The door closes the belly of a toy over four AA cells, 92 g in all, must hold them in a 0.8 m fall, and may open only with a tool and without shedding a loose part. From the middle of its recess, which is 59.1 x 33.2 mm, 1.5 mm deep and has 4 mm corners, the boss for its screw lies 20.6 mm forward in a pocket 12.4 mm wide and 3.4 mm deep, and at the rear two windows 11 mm wide, 15.5 mm left and right, open just above the recess and run back to 20.6 mm. A round nick, 7 mm across and as deep as the recess, is centred on its front edge 13 mm to the right. The mouth of the battery box above the recess is 29.8 mm from front to rear and at least 51.7 mm wide. The screw has a 2.6 mm thread, a waist of 1.9 x 2.2 mm under its 4.9 mm head; the lower cells lie crosswise on the inner face, 7.25 mm before and behind the middle, and 50,000 doors are needed a year.

One screw is enough if the other edge hooks in. Two tabs, 10 mm wide and 1.5 mm thick, slide into the rear windows, and an ear at the front takes the screw. The plate is ABS, 1.5 mm thick, with 0.2 mm of play all round.

The ear is 12 mm wide and as deep as its pocket, so all but 0.15 mm of the head sinks in and 1.4 mm of plastic remains under it. The hole there is 2.2 mm, smaller than the thread and larger than the waist. The screw cuts through once and then hangs in the door.

In a fall the cells push on the middle of the plate. Two ribs, 48 mm long and 2.8 mm high, stiffen it crosswise where round cells leave room: between the two, and in front of the first. They add nothing along the 37 mm from the tabs to the screw, where the bare plate carries the push. Its section of 58.7 x 1.5 mm reaches 40 MPa, where ABS yields, at about 150 N at best. That is some 165 times the cells' weight, and an even stop within 5 mm after 0.8 m gives about as much. So the fall is not yet shown to be met: drop tests must prove the door, and if it fails, polycarbonate, about half as strong again, can take the place of ABS.

A nick thins the front edge to 1 mm, so that a fingernail can get under it. Plus and minus signs inside show which way the lower cells go.

The part in build123d (millimetres):

```python
"""Battery door, placed as in the toy: x runs to the left, y to the rear and z up into the box.
The middle of the recess is at x = 0, y = BAY_Y, and the door's outer face at z = BELLY."""

import math
from build123d import *

LEFT, RIGHT = 1, -1
WALL = 1.5
DRAFT = 0.7
PLAY = 0.2
BELLY = 4
FLOOR = BELLY + WALL
SINK_D = 5.8
CAPTIVE_HOLE = 2.2
RIB = 1.1
CELL_PITCH = 14.5
BAY_Y = 69.4
BAY_X = 27.85
BAY_HALF = 14.9
CELL_Z = (FLOOR + CELL_PITCH / 2, FLOOR + CELL_PITCH * 1.5)
COLUMNS = (BAY_Y - CELL_PITCH / 2, BAY_Y + CELL_PITCH / 2)
CELLS = [(COLUMNS[0], CELL_Z[1], RIGHT), (COLUMNS[1], CELL_Z[1], LEFT), (COLUMNS[0], CELL_Z[0], LEFT), (COLUMNS[1], CELL_Z[0], RIGHT)]  # y, z, side of the plus pole
MARK_X, MARK, MARK_DEPTH = 21, (4, 1), 0.25  # the poles' signs inside the door
DOOR_LEDGE, DOOR_CORNER, DOOR_SCREW_Y, DOOR_SEAT = 1.7, 4, 48.8, 6
EAR_W, EAR_L, EAR_RAMP = 12, 8.6, (56.8, 59.6)  # the ear runs on under the box's wall, and out under the front cell
DOOR_RIB_Y, DOOR_RIB_L, DOOR_RIB_H = (55.5, BAY_Y), 48, 2.8
NICK_X, NICK_D = -13, 7
TAB_X, TAB_W, TAB_L, TAB_T = 15.5, 10, 3, 1.5
UP = (Align.CENTER, Align.CENTER, Align.MIN)


def slope(angle):
    return math.tan(math.radians(angle))


def both(x, *rest):
    return [(x, *rest), (-x, *rest)]


def boss(spots, d, root, tip, mode=Mode.ADD, draft=DRAFT):
    """Round bosses or cores along z, d across at the tip and wider at the root."""
    radii = (d / 2 + abs(tip - root) * slope(draft), d / 2)[:: 1 if tip > root else -1]
    with Locations(*[(*tuple(spot)[:2], min(root, tip)) for spot in spots]):
        Cone(*radii, abs(tip - root), align=UP, mode=mode)


def holes(spots, d, start, end):
    with Locations(*[(*tuple(spot)[:2], min(start, end)) for spot in spots]):
        Cylinder(d / 2, abs(end - start), align=UP, mode=Mode.SUBTRACT)


def inset(corners, by):
    """A counter-clockwise outline, moved inward."""
    corners, moved = [Vector(c) for c in corners], []
    for a, b, c in zip(corners[-1:] + corners, corners, corners[1:] + corners[:1]):
        u, v = [(q - p).normalized().rotate(Axis.Z, 90) for p, q in ((a, b), (b, c))]
        moved.append(b + (u + v) * (by / (1 + u.dot(v))))
    return moved


def prism(corners, root, tip, draft=DRAFT, corner=0):
    """A counter-clockwise outline at the height root, drawn in by the draft toward tip."""
    with BuildPart() as body:
        for z, by in ((root, 0), (tip, abs(tip - root) * slope(draft))):
            with BuildSketch(Plane.XY.offset(z)) as outline:
                Polygon(*inset(corners, by), align=None)
                if corner:
                    fillet(outline.vertices(), corner)
        loft(ruled=True)
    return body.part


def oblong(x, y, width, length):
    return [(x + i * width / 2, y + j * length / 2) for i, j in ((-1, -1), (1, -1), (1, 1), (-1, 1))]


DOOR_FRONT, DOOR_REAR = BAY_Y - BAY_HALF - DOOR_LEDGE, BAY_Y + BAY_HALF + DOOR_LEDGE
EAR_TOP = DOOR_SEAT + 1.4


def door_outline(grow, nick=True):
    """The door's seat, with the nick for a fingernail beside it."""
    with BuildSketch(Plane.XY.offset(BELLY)) as outline:
        with Locations((0, BAY_Y)):
            RectangleRounded(2 * (BAY_X + DOOR_LEDGE + grow), 2 * (BAY_HALF + DOOR_LEDGE + grow), DOOR_CORNER + grow)
        if nick:
            with Locations((NICK_X, DOOR_FRONT)):
                Circle(NICK_D / 2 + grow)
    return outline.sketch


def door_ear(grow, end, up=0):
    """The door's ear or its pocket, from its nose back to the y "end"."""
    nose = DOOR_SCREW_Y - EAR_L / 2 - grow
    with BuildPart() as ear:
        add(prism(oblong(0, (nose + end) / 2, EAR_W + 2 * grow, end - nose), BELLY, EAR_TOP + up))
        fillet(ear.edges().filter_by(lambda edge: edge.center().Y < DOOR_SCREW_Y and abs((edge % 0).Z) > 0.9), DOOR_CORNER + grow)
    return ear.part


def pole_marks(z, cells):
    """Plus and minus, sunk into the face at the height z, beside the ends of these cells."""
    with BuildSketch(Plane.XY.offset(z)) as signs:
        for y, _, plus in cells:
            with Locations(*both(MARK_X, y)):
                Rectangle(*MARK)
            with Locations((plus * MARK_X, y)):
                Rectangle(*MARK, rotation=90)
    extrude(signs.sketch, amount=MARK_DEPTH, both=True, mode=Mode.SUBTRACT)


spot = [(0, DOOR_SCREW_Y)]
with BuildPart() as door:
    add(door_ear(0, EAR_RAMP[1]))
    with BuildSketch(Plane.YZ):
        Polygon((EAR_RAMP[0], EAR_TOP), (EAR_RAMP[1], FLOOR), (EAR_RAMP[1], EAR_TOP), align=None)
    extrude(amount=EAR_W, both=True, mode=Mode.SUBTRACT)
    extrude(door_outline(-PLAY, nick=False), amount=WALL)
    add([prism(oblong(0, y, DOOR_RIB_L, RIB), FLOOR, FLOOR + DOOR_RIB_H) for y in DOOR_RIB_Y])
    boss(spot, SINK_D - 0.2, BELLY, DOOR_SEAT, Mode.SUBTRACT)
    holes(spot, CAPTIVE_HOLE, DOOR_SEAT, EAR_TOP)
    with Locations(*both(TAB_X, DOOR_REAR - DOOR_LEDGE, FLOOR)):
        Box(TAB_W, DOOR_LEDGE + TAB_L, TAB_T, align=(Align.CENTER, Align.MIN, Align.MIN))
    with Locations((NICK_X, DOOR_FRONT, FLOOR)):  # a fingernail gets under the edge here
        Box(NICK_D, 2 * (DOOR_LEDGE - PLAY), 1, mode=Mode.SUBTRACT)
    pole_marks(FLOOR, CELLS[2:])

result = door.part
```
